Each slide of a fine positioner is driven by a stepper motor through one worm. You design the worm.

Measure from the motor's mounting face. The shaft is 5 mm across, ends at 13 mm, and from 2 mm up has a flat 2 mm from its axis. A 1.5 mm pilot surrounds it at the bottom. The bronze wheel has 50 teeth of module 0.3, 20° pressure angle, cut for a right-handed single-start worm. Its axis crosses at 10 mm height, 12.56 mm from the shaft's; 0.06 mm of that is deliberate play. The block that carries the wheel ends 7.5 mm from the shaft's axis.

One turn must move the wheel by one tooth, and the wheel must never drive the motor. At stall the thread takes 20 N along the axis and 15 N·mm. It runs greased at up to 7.2 turns a second, for years. Yearly need: 900.

The wheel fixes the thread's form: a lead of 0.3π = 0.942 mm on a 10 mm pitch diameter. That gives a lead angle of 1.7°, far below the friction angle of about 6°, so the wheel can't drive back.

Against bronze, the worm should be hard and smooth. 16MnCr5 is turned, case-hardened and lapped, and its bore is ground. The thread's crest is only 0.25 mm wide, so the case must stay near 0.08 mm deep or the thread turns brittle right through.

The thread runs from 7 to 13 mm, about 3 mm either side of the wheel's axis, with a gap facing the wheel. At 10.6 mm across, it clears the block by 2.2 mm.

Below it, a 9 mm hub starts at 2 mm, clear of the motor's pilot. An M2 set screw at 4.3 mm bears on the shaft's flat, and a 2.5 mm long one ends flush with the hub. The 5.02 mm bore keeps the overhung worm running true.

CAD program (CadQuery, mm):

```python
"""Worm. Single start, right-handed; case-hardened and lapped, and run in grade 2 lithium grease."""

import cadquery as cq
from math import pi, radians, tan

LEAD_IN = 0.3  # chamfer at bores, spigots and shaft ends
SHAFT_D = 5
SHAFT_L = 13
SHAFT_FLAT = 2
MODULE = 0.3
PRESSURE_ANGLE = 20
WORM_PITCH_D, WORM_HUB_D, WORM_Z, WORM_SCREW_Z = 10, 9, (2, 7, SHAFT_L), 4.3
WORM_LEAD = pi * MODULE
CAPSTAN_Z = 10


def section(profile):
    """Half section of a turned piece, from (diameter, z) corners."""
    return cq.Workplane("XZ").polyline([(d / 2, z) for d, z in profile]).close()


def worm_holes():
    return (
        cq.Workplane("YZ", origin=(WORM_HUB_D / 2, 0, WORM_SCREW_Z))
        .circle(2 / 2)
        .extrude(-(WORM_HUB_D / 2 - SHAFT_FLAT))
    )


def worm_gap(radius):
    """Half the width of the worm's groove at this radius."""
    return WORM_LEAD / 4 + (radius - WORM_PITCH_D / 2) * tan(radians(PRESSURE_ANGLE))


WORM_D, WORM_ROOT_D = WORM_PITCH_D + 2 * MODULE, WORM_PITCH_D - 2.5 * MODULE
WORM_BORE = SHAFT_D + 0.02

low, start, top = WORM_Z
root, over = WORM_ROOT_D / 2, WORM_D / 2 + 0.1
first = CAPSTAN_Z - 4.5 * WORM_LEAD  # a gap faces the wheel at the height of its axis

path = cq.Workplane(obj=cq.Wire.makeHelix(WORM_LEAD, WORM_LEAD, WORM_PITCH_D / 2))
groove = (
    cq.Workplane("XZ")
    .polyline([(root, -worm_gap(root)), (over, -worm_gap(over)), (over, worm_gap(over)), (root, worm_gap(root))])
    .close()
    .sweep(path, isFrenet=True)
)

part = section(
    [
        (WORM_BORE + 2 * LEAD_IN, low),
        (WORM_HUB_D, low),
        (WORM_HUB_D, start),
        (WORM_D, start),
        (WORM_D, top),
        (WORM_BORE, top),
        (WORM_BORE, low + LEAD_IN),
    ]
).revolve(360, (0, 0, 0), (0, 1, 0))
for turn in range(9):
    part = part.cut(groove.translate((0, 0, first + turn * WORM_LEAD)))
part = part.cut(worm_holes())

result = part
```
